- Closes an opening in the outer face of a robot's hollow lower arm, where an earth screw is reached.
- Datum: the centre of the opening, on its milled seat.
- Opening: about 46 × 40 mm, corners 12 mm, long side along the arm.
- Seat: 69 × 63 mm with 9.5 mm corners, sunk 1 mm below the arm's face.
- Four M4 threads at ±27.5 mm along the arm and ±24.5 mm across, right through the 8 mm wall into the hollow.
- Coolant splash and dust outside; the hollow must stay dry (IP54). Liquid gasket is allowed.
- No load but its own screws. Opened rarely, with hand tools.
- Yearly need: 300.

This is a lid with no load, so a flat 2 mm plate of DC01 is enough: laser-cut, tumbled to take off the burr and painted.

It measures 68 × 62 mm with 9 mm corners. That leaves 0.5 mm to the seat's edge all round and covers the opening's edge by 11 mm on every side, a wide land for the liquid gasket. The plate stands 1 mm proud of the arm.

Four plain Ø4.5 holes on 55 × 49 mm match the threads. Their centres lie at least 5.4 mm from the plate's edge, so a button head of about Ø7.6 sits wholly on the plate. The holes aren't countersunk, since 2 mm of sheet is too thin for an M4 countersink. As the threads open into the hollow, the screws are set with medium thread-locker, which seals them and still lets hand tools undo them.

The part in OpenSCAD (millimetres):

```openscad
// Hatch.

$fn = 96;

CLEAR = 4.5;  // M4
HATCH = [68, 62, 2];
HATCH_PITCH = [55, 49];
HATCH_RADIUS = 9;
eps = 0.01;

module slab(w, h, r) {
    offset(r) square([w - 2 * r, h - 2 * r], center = true);
}

module corners(w, h) {
    for (x = [-w / 2, w / 2], y = [-h / 2, h / 2])
        translate([x, y]) children();
}

linear_extrude(HATCH[2] + 0)
    difference() {
        slab(HATCH[0], HATCH[1], HATCH_RADIUS);

        // Clearance holes
        corners(HATCH_PITCH[0], HATCH_PITCH[1]) circle(d = CLEAR);
    }
```
